- The magnetic surface on a floating pump shaft: a radial magnet pulls on it, and position sensors read it.
- Datum: shaft axis, and the lower end of the seat, z = 0.
- Shaft seat: diameter 29.03, with a tapered lead-in at the lower end. The next ring on the shaft starts at z = 40.
- Magnet: z = 1 to 21, bore diameter 44.8. Sensors: 6 mm wide, centred at z = 33, tips at radius 22.6.
- The shaft may move 0.25 mm sideways in an emergency landing, and nothing magnetic may touch.
- At assembly the shaft passes down through a bearing of 45 mm bore.
- 27,000 rpm. The magnet carries 13 N of rotor weight when the pump lies on its side.
- It sits in purge nitrogen, and meets corrosive gas if the purge fails.
- 500 a year.

A solid ring turning past magnet poles at 450 turns a second would heat up from eddy currents. So this one is a bonded stack of washers, stamped from 0.2 mm electrical steel and nickel plated.

One ring 40 mm high serves both magnet and sensors. It starts 1 mm below the magnet and ends 4 mm above the sensors' edges.

The outside diameter is 44. That leaves a 0.4 mm gap to the magnet, of which a landing uses 0.25, and 0.6 mm to the sensors. It also passes the 45 mm bearing.

The bore of 29.00 is 0.03 smaller than the seat, so the ring is shrunk on. At full speed the hoop stress at the bore is about 27 MPa, which opens the radius by 27/200,000 × 14.5 = 0.002 mm. Of the 0.015 mm of grip, most remains.

The part in FreeCAD (millimetres):

```python
"""Lower target."""

import FreeCAD as App
import Part
from FreeCAD import Vector

CORE_R = 15
SEAT_STEP = 0.5
TARGET_R = 22
TARGET_H = (40, 64)
TARGET_BORE_R = (CORE_R - SEAT_STEP, CORE_R + SEAT_STEP)  # the seats are stepped, so a hot target slides only its own length


def make_ring(inner, outer, height):
    return Part.makeCylinder(outer, height).cut(Part.makeCylinder(inner, height))


k = 0
stock = 0

result = make_ring(TARGET_BORE_R[k] - stock, TARGET_R + stock, TARGET_H[k])
Part.show(result)
```
